Renters change a drone's propellers in the field, and this is the piece that they undo. It closes the lower end of a rotor that hangs under its motor.

- It screws onto a right-hand M6 stud that stands 9.5 mm out of a flat washer, 17 mm across.
- The field kit's 2 mm hex key must be enough to tighten and loosen it.
- Thrust presses the propeller upward, away from this part, so it carries only its own clamping force. It spins at up to 6,500 rpm.
- It is the lowest point of the rotor, and stubble or fingers may touch it: no sharp corners at the end.
- Outdoor use, frequent removal.
- 240 a year, two on each aircraft.

A round, pointed nut has no hexagon corners to catch stubble, and it can be turned whole from aluminium bar, which also balances it.

It is 14 mm across and 20 mm long. The first 5 mm are straight; from there the outside curves in to a blunt 5 mm tip. The seat stays inside the 17 mm washer.

The M6 thread is 11 mm deep. The stud fills 9.5 mm of it, about 1.6 diameters, which suits an aluminium thread that is undone often, and it cannot touch bottom before the nut clamps.

A 2.5 mm hole across the nut takes the 2 mm hex key, which measures 2.3 mm over its corners, as a tommy bar. It lies 16.5 mm from the seat, leaving over 2 mm of solid metal beyond the end of the bore. It is drilled while the piece is still a cylinder, so that the drill does not start on a slope.

No edge at the end is left sharp. The rim of the tip has a 0.5 mm radius, which leaves 4.5 mm of flat; unrounded, it would be a hard corner at the rotor's lowest point. The cross hole comes out on the slope, where a plain mouth would have an edge of only 62° on the side toward the tip. So, after the outside is turned, a 90° countersink held square to the slope widens each mouth by about 0.3 mm all round.

CAD program (OpenSCAD, mm):

```openscad
// Propeller nut.

$fn = 96;

STUD_D = 6;
SPINNER_D = 14;
SPINNER_L = 20;
SPINNER_NECK = 5;
SPINNER_TIP = 5;
SPINNER_THREAD = 11;
WRENCH_D = 2.5;
WRENCH_Z = -16.5;
SPINNER_TIP_R = 0.5;
// at the cross hole: the outside's radius, the countersink's angle to the nut's axis, its diameter
MOUTH_R = 4.455;
MOUTH_TILT = 65;
SINK_D = 3.5;

eps = 0.01;

function arc(c, r, from, to, n) =
    [for (i = [0 : n]) let (a = from + (to - from) * i / n) c + r * [cos(a), sin(a)]];

module section() {
    run = (SPINNER_D - SPINNER_TIP) / 2;
    rise = SPINNER_L - SPINNER_NECK;
    side_r = (run * run + rise * rise) / (2 * run);  // leaves the neck parallel to the axis
    side_c = [SPINNER_D / 2 - side_r, -SPINNER_NECK];

    // rim of the tip
    tip_a = -asin((rise - SPINNER_TIP_R) / (side_r - SPINNER_TIP_R));
    tip_c = side_c + (side_r - SPINNER_TIP_R) * [cos(tip_a), sin(tip_a)];

    polygon(concat(
        [[0, -SPINNER_L], [0, 0], [SPINNER_D / 2, 0]],
        arc(side_c, side_r, 0, tip_a, 48),
        arc(tip_c, SPINNER_TIP_R, tip_a - 5, -90, 16)
    ));
}

module stud_hole() {
    translate([0, 0, -SPINNER_THREAD])
        cylinder(d = STUD_D, h = SPINNER_THREAD + eps);
    translate([0, 0, -SPINNER_THREAD - 1.6])
        cylinder(r = STUD_D / 2 - 0.5, h = SPINNER_THREAD);
}

module wrench_hole() {
    translate([0, 0, WRENCH_Z])
        rotate([90, 0, 0])
            cylinder(d = WRENCH_D, h = SPINNER_D, center = true);

    // countersinks, square to the slope
    for (s = [-1, 1])
        translate([0, s * MOUTH_R, WRENCH_Z])
            rotate([s * MOUTH_TILT, 0, 0])
                cylinder(r1 = SINK_D / 2, r2 = 0, h = SINK_D / 2);
}

difference() {
    rotate_extrude() section();
    stud_hole();
    wrench_hole();
}
```
